- Covers the rear opening of a 24 kV connector, keeps out water and ties a metal test point to the earthed skin. It is pulled off by hand for testing.
- Datum: floor of the opening, distances outward.
- Opening: 69 mm bore in rubber, 11 mm deep. The bore conducts and is earthed from 4 mm outward.
- Test point, in the centre: a brass hexagon 24 mm across flats, ending at 12 mm. Beneath it, from 0 to 4 mm, is a round groove 20 mm across.
- Current: well under 1 mA.
- Free space behind: 55 mm from the datum.
- Indoor air, greased on fitting; 12,000 a year.

The cap must conduct, seal and snap over a hexagon, so one moulding in conductive EPDM does all three.

- **Rim:** 70.8 mm across, 1.8 mm over the bore, and slightly larger towards the floor. It is 11 mm deep, so it presses on the earthed part of the bore. A rounded edge leads it in.
- **Socket:** 25.5 mm round. The hexagon's corners, 24/cos 30° = 27.7 mm, stretch it and make contact.
- **Snap:** a bead of 23 mm bore stretches over the hexagon and closes into the groove beneath it.
- **Walls:** 2.5 mm at the base, the top and the rim's outer end, thickening to 3.7 mm where the rim meets the base, with an open ring between rim and socket. This lets the rim flex, and the rubber cures evenly.
- **Pulling eye:** 16 mm wide and 5 mm thick, with a 7 mm hole for a hook or cord. It ends 29 mm from the datum.

The model, in build123d:

```python
"""End cap."""

from build123d import *

SHOULDER_D = 70
SHOULDER_L = 11
GRIP = 1.8  # the rim's interference across the opening's bore, in EPDM of 70 Shore A
LEAD_R, DRAFT = 2, 0.3  # lead-in radius, and how far a short moulded wall leans
EDGE_R = 1
CHAMFER = 1
MOUTH_D = SHOULDER_D - 1
HEX_PROUD = 12
GROOVE_W = 4
CAP_D, CAP_T, CAP_SOCKET_D, CAP_BEAD_D = MOUTH_D + GRIP, 2.5, 25.5, 23
PULL_W, PULL_T, PULL_Z, PULL_HOLE = 16, 5, 21, 7


def half_section(*corners):
    """A sketch to revolve about z, through (radius, z) corners; a third number rounds that corner."""
    with BuildSketch(Plane.XZ) as outline:
        Polygon(*[corner[:2] for corner in corners], align=None)
        for r, z, radius in (corner for corner in corners if len(corner) == 3):
            fillet(outline.vertices().sort_by_distance((r, z, 0))[0], radius)
    return outline.sketch


rim, socket, bead, top = CAP_D / 2, CAP_SOCKET_D / 2, CAP_BEAD_D / 2, HEX_PROUD + CAP_T
with BuildPart() as cap:  # a cord laid between rim and bore lets the air out as it goes in; snaps under the brass hexagon and earths it
    revolve(half_section((bead, CAP_T - CHAMFER), (socket, 0), (rim + DRAFT, 0, LEAD_R), (rim, SHOULDER_L), (rim - CAP_T, SHOULDER_L, EDGE_R),
                         (rim - CAP_T - 1, CAP_T, EDGE_R), (socket + CAP_T + 1, CAP_T, EDGE_R), (socket + CAP_T, top, LEAD_R),
                         (0, top), (0, HEX_PROUD), (socket, HEX_PROUD, EDGE_R), (socket, GROOVE_W), (bead, CAP_T)))
    with BuildSketch(Plane.XZ):  # pulling eye
        with Locations((0, PULL_Z)):
            Circle(PULL_W / 2)
            Rectangle(PULL_W, PULL_Z - top, align=(Align.CENTER, Align.MAX))
            Circle(PULL_HOLE / 2, mode=Mode.SUBTRACT)
    extrude(amount=PULL_T / 2, both=True)

result = cap.part
```
